To start a plasma, 4 kV pulses must reach the back of an alumina window, 3 mm thick, that covers a 12 mm gas hole. With z = 0 on the window's back face, an insulating holder surrounds the conductor: a recess 12.2 mm wide and 3 mm deep at the window, then an 8.2 mm hole that ends at z = 23.9 mm. The cable's ring terminal is fastened there with an M4 screw, and the holder must not take the tightening torque. The part stays outside the vacuum, carries almost no current, and 400 are needed a year.

It is a small conductor with a thread, so free-cutting brass C360, turned from bar, suits it.

- **Head:** 12 mm across and 3 mm thick, it fills the holder's recess and covers the gas hole behind the window. The step behind it stops the electrode from being pulled out.
- **Stem:** 8 mm, which leaves 0.1 mm all round in the holder. The total length of 28 mm puts its end 4.1 mm beyond the holder.
- **Flats:** two flats, 7 mm across and 4 mm long, lie on that free end. A spanner holds them while the terminal is tightened, so the holder sees no torque.
- **Thread:** M4, 9.5 mm deep. At the flats 1.5 mm of wall remains round it.

The model, in build123d:

```python
"""Electrode."""

from build123d import *

X = Vector(1, 0, 0)
Z = Vector(0, 0, 1)
BOTH = (-1, 1)
PIPE = 13.16
JACK = 2.84  # 4-40 UNC
PITCH = {3: 0.5, 4: 0.7, 5: 0.8, 6: 1.0, PIPE: 1.337, JACK: 0.635}
TAP_DRILL = {3: 2.5, 4: 3.3, 5: 4.2, 6: 5, PIPE: 11.5}
TAP = 9.5  # depth of the small blind threads
ELECTRODE_D, ELECTRODE_T, STEM_D, ELECTRODE_L, STEM_FLATS, FLATS_L = 12, 3, 8, 28, 7, 4


def at(points, way=Z, lift=0):
    """A place at each point, lifted along the way that its z axis points."""
    return [Plane(Vector(p) + way * lift, x_dir=Z if way.X else X, z_dir=way).location for p in points]


def brick(x, y, z, mode=Mode.ADD):
    with Locations((sum(x) / 2, sum(y) / 2, sum(z) / 2)):
        Box(*[abs(b - a) for a, b in (x, y, z)], mode=mode)


def disc(d, z0, z1, mode=Mode.ADD):
    with Locations((0, 0, (z0 + z1) / 2)):
        Cylinder(d / 2, abs(z1 - z0), mode=mode)


def drill(places, d, depth):
    with Locations(places):
        disc(d, -depth, 0, Mode.SUBTRACT)


def tap(places, size, depth):
    drill(places, TAP_DRILL[size], depth + 1.5 * PITCH[size])
    drill(places, size, depth)


with BuildPart() as p:
    disc(ELECTRODE_D, 0, ELECTRODE_T)
    disc(STEM_D, 0, ELECTRODE_L)
    for s in BOTH:  # a spanner holds it while the terminal is tightened
        brick((s * STEM_FLATS / 2, s * STEM_D), (-STEM_D, STEM_D), (ELECTRODE_L - FLATS_L, ELECTRODE_L), Mode.SUBTRACT)
    tap(at([(0, 0, ELECTRODE_L)]), 4, TAP)

result = p.part
```
